This piece holds the paper roll in a belt-worn printer and carries the hinged cover and the print mechanism. Sizes in mm run from the roll's axis at the paper's middle: the roll is 80 wide and up to 50 across, and its lift-out spindle has 7.5 ends reaching 42 left and 44.2 right. The cover turns on a 2 mm pin 28.4 behind and 17 above, between ears 84.9 apart, with two springs 3.8 across and 8.5 long on the pin; open, its tail stops on a face 0.8 behind the pin, pressing 4.4 below it, while a hand may push 20 N at 63 from the pin. The mechanism is screwed on 42.5 ahead and 5 above, 30 to each side; housing posts stand 18 ahead, 35 to each side, their tops 23.1 below. The housing's ledges lie on the rim, 14 above; from 10 ahead an arm of the mechanism sweeps over the right side, down to 1.3 above the axis. The shut cover's paper guide reaches over both sides, up to 27 ahead and down to 4.3 above the axis. The print head's ribbon drops through the shelf 34 ahead, and the lead of the cover's sensor runs down outside the right wall near the hinge. It must survive 1.2 m drops and -15 to 50 °C; 50,000 a year.

One moulding can hold roll, hinge and mechanism in line, so I make it in PC-ABS, tough in the cold, with 1.8 walls. The floor lies 25.7 from the axis, 0.7 clear of a full roll centred on it. The sides stand 81.4 apart at the top and, with 0.6 degrees of draft, still 80.5 at the floor. The spindle's seats are slots 8 wide at the axis, open upward.

In front, a shelf on ribs carries the mechanism, which is screwed into two bosses. Two recessed screws hold the floor to the housing, with their heads below the roll.

The knuckle is 84.4 long and fills the space between the cover's ears. The open cover levers on its neck, which is 3.3 thick there. The pin loads it mainly through the barrels at its ends, so I count only 20 of its length: 20 x (63 + 4.4) / (20 x 3.3² / 6) = 37 MPa, against a yield of about 50; the gussets lead part of the load into the side walls. The pin is enclosed only in a 10 mm barrel at each end. Between them the bore is open above, so two short slides form the holes, and the springs drop into pockets.

CAD program (CadQuery, mm):

```python
"""Paper well. The origin lies 30 below the roll's axis and 1 right of the paper's middle; x runs right, y ahead and z up."""

import math
import cadquery as cq

SIDES = (-1, 1)
DRAFT, RIB_DRAFT, PLAY = 1, 0.6, 0.2
BASE_WALL = 2.2
THIN = 1.8
BOSS_D, PILOT_D, CLEAR_D, HEAD_ROOM_D, SEAT = 4.6, 1.76, 2.5, 5, 1.6  # for 2.2 x 6.5 tapping screws
REAR = -23
TOP = 61
LEDGE = (44, 46)
HOOD_HALF = 46
HOOD_TOP = 41.8
PAPER_X, WELL_HALF, ROLL = -1, 40.7, (0, 30)
WELL_FLOOR, WELL_BACK, WELL_FRONT, SLOPE_Y, SLOPE = 4.3, -25.9, 28.6, 7, 30  # takes a roll of 50
NOTCH, SHELF_Z, SHELF_END = (9.3, 30.5), 35, 48.5
WELL_RIM = [(NOTCH[0] - 0.8, LEDGE[0]), (*NOTCH, 1), (WELL_FRONT - 1, NOTCH[1], 0.5), (WELL_FRONT - 0.7, SHELF_Z)]
WELL_SCREWS, WELL_SEAT = [(PAPER_X + s * 35, 18) for s in SIDES], 8.5
JOURNAL_D, JOURNAL_ENDS = 7.5, (-42, 44.2)  # a stub on the left, a slanted nose on the right
SPINDLE_FLOAT = 0.3
SEAT_ENDS = [PAPER_X + end + s * (SPINDLE_FLOAT / 2 + 0.2) for s, end in zip(SIDES, JOURNAL_ENDS)]  # at the top of their draft
HINGE, OPEN, PIN_D = (-28.4, 47), 84, 2  # pin
KNUCKLE_HALF, BARREL_R, BARREL_L, NECK, GUSSET = 42.2, 2.4, 10, 0.8, (-22, 51.8)  # the well's knuckle shuts the hinge line
COIL_R, WIRE, COILS, COIL_PITCH, COIL_X = 1.6, 0.6, 12, 0.65, (-17, 7)
WELL_LEG, COVER_LEG = (-25, 4.2), (30, 9.1)  # direction, length


def toward(point, distance, angle):
    return point[0] + distance * math.cos(math.radians(angle)), point[1] + distance * math.sin(math.radians(angle))


FRAME_SCREWS, FRAME_BOSS_Z = [(PAPER_X + s * 30, 42.5) for s in SIDES], 28.5


def about(x):
    return -x, x


def span(middle, size):
    return middle - size / 2, middle + size / 2


def outline(points, wall=0):
    """A sketch through the points, with the corners rounded that have a radius, grown by a wall."""
    sketch = cq.Sketch().face(cq.Wire.makePolygon([cq.Vector(p[0], p[1], 0) for p in points], close=True))
    for p in points:
        if len(p) > 2:
            sketch = sketch.vertices(cq.selectors.NearestToPointSelector((p[0], p[1], 0))).fillet(p[2]).reset()
    if wall:
        sketch = cq.Sketch().face(sketch.wires().val().offset2D(wall, "intersection")[0])
    return sketch


def pad(x, y, z, r=0, draft=DRAFT):
    """A block from z[0] to z[1], narrowing on the way."""
    block = (
        cq.Workplane("XY", origin=(sum(x) / 2, sum(y) / 2, z[0]))
        .rect(abs(x[1] - x[0]), abs(y[1] - y[0]))
        .extrude(z[1] - z[0], taper=draft)
    )
    return block.edges("|Z").fillet(r) if r else block


def boss(places, z, d, draft=RIB_DRAFT):
    """Round bosses or holes of diameter d at z[0], narrowing to z[1]."""
    return cq.Workplane("XY", origin=(0, 0, z[0])).pushPoints(places).circle(d / 2).extrude(z[1] - z[0], taper=draft)


def across(points, x, wall=0):
    """Extrudes a side view from x[0] to x[1]."""
    return cq.Workplane("YZ", origin=(x[0], 0, 0)).placeSketch(outline(points, wall)).extrude(x[1] - x[0])


def rod(at, x, d):
    return cq.Workplane("YZ", origin=(x[0], *at)).circle(d / 2).extrude(x[1] - x[0])


def slope_z(y):
    return WELL_FLOOR + (y - SLOPE_Y) * math.tan(math.radians(SLOPE))


def trough(wall):
    """The room for the roll and the spindle's ends, or the outside of a wall round it."""
    top = LEDGE[0] + 2
    roll = [(WELL_BACK, top), (WELL_BACK + 0.4, WELL_FLOOR, 17.5), (SLOPE_Y, WELL_FLOOR, 8), (WELL_FRONT, slope_z(WELL_FRONT), 5), (WELL_FRONT + 0.4, top)]
    r = JOURNAL_D / 2 + PLAY
    seat = [(-r - 0.4, top), (-r, ROLL[1] - JOURNAL_D / 2, r - 0.2), (r, ROLL[1] - JOURNAL_D / 2, r - 0.2), (r + 0.4, top)]
    solids = []
    for points, (left, right) in ((roll, span(PAPER_X, 2 * WELL_HALF)), (seat, SEAT_ENDS)):
        ends = pad((left - wall, right + wall), about(60), (top, 0), draft=RIB_DRAFT)
        solids.append(across(points, about(60), wall).intersect(ends))
    return solids[0].union(solids[1])


WRAP = 360 * COILS + WELL_LEG[0] + 180 - COVER_LEG[0] - OPEN
COIL_L = WRAP / 360 * COIL_PITCH

(y, z), knuckle = HINGE, span(PAPER_X, 2 * KNUCKLE_HALF)
well = (
    trough(THIN)
    .union(pad(span(PAPER_X, 78), (WELL_FRONT + 1, SHELF_END), (SHELF_Z, SHELF_Z - THIN), 1, 0))
    .union(boss(FRAME_SCREWS, (SHELF_Z, FRAME_BOSS_Z), BOSS_D))
)
for x, boss_y in FRAME_SCREWS:
    well = well.union(pad(span(x, 1.3), (WELL_FRONT + 1, boss_y), (SHELF_Z, SHELF_Z - 5), draft=RIB_DRAFT))
well = (
    well.union(boss(WELL_SCREWS, (WELL_SEAT + 4, WELL_SEAT - SEAT), HEAD_ROOM_D + 3))
    .cut(trough(0))
    .cut(pad((SEAT_ENDS[0] - 0.45, 0), about(1.9), (LEDGE[0] + 2, ROLL[1] - 1.8), draft=RIB_DRAFT))  # relief for the spindle's gate mark
    .cut(across([(-40, LEDGE[0]), *WELL_RIM, (50, SHELF_Z), (50, TOP), (-40, TOP)], about(60)))
    .cut(boss(WELL_SCREWS, (WELL_SEAT + 6, WELL_SEAT), HEAD_ROOM_D + 0.2))
    .cut(boss(WELL_SCREWS, (WELL_SEAT, 0), CLEAR_D, 0))
    .cut(boss(FRAME_SCREWS, (SHELF_Z, SHELF_Z - 7), PILOT_D, 0))
    .cut(pad(span(PAPER_X, 18), (32, 36), (SHELF_Z, SHELF_Z - THIN), 1, 0))  # for the head's ribbon
)

# The knuckle stands on a thick neck, on which the open cover stops; gussets tie its ends to the side walls
well = well.union(rod(HINGE, knuckle, 2 * BARREL_R)).union(
    across([(WELL_BACK - 1, 32), (WELL_BACK - 0.1, LEDGE[0]), (y + BARREL_R - 0.1, z), (y - NECK - 0.02, z), (y - NECK + 0.07, 39)], knuckle)
)
for s in SIDES:
    gusset_x = [PAPER_X + s * u for u in (WELL_HALF + 0.05, KNUCKLE_HALF - 0.05)]
    well = well.union(pad(gusset_x, (y + 1.4, GUSSET[0]), (LEDGE[0] - 0.5, GUSSET[1]), draft=RIB_DRAFT))
well = (
    well.union(pad((knuckle[1] - 0.5, HOOD_HALF - BASE_WALL), (y - NECK + 0.2, REAR - 0.8), (HOOD_TOP, HOOD_TOP - THIN), draft=0))  # roofs the lead's way into the housing
    .cut(rod(HINGE, about(60), PIN_D + PLAY))
    .cut(pad((knuckle[0] + BARREL_L, knuckle[1] - BARREL_L), span(y, PIN_D + 2 * PLAY), (z + BARREL_R, z)))  # open between the barrels
)
for x in COIL_X:
    well = well.cut(pad((x - 1, x + COIL_L + 1), span(y, 10), (z + BARREL_R + 0.1, z - BARREL_R), draft=3.2))
for x in COIL_X:  # slots for the legs of the cover springs
    under = toward(HINGE, COIL_R + WIRE / 2, WELL_LEG[0] - 90)
    well = well.cut(across([under, toward(under, 5, WELL_LEG[0]), (y + 4, z), HINGE], span(x, 1)))

result = well
```
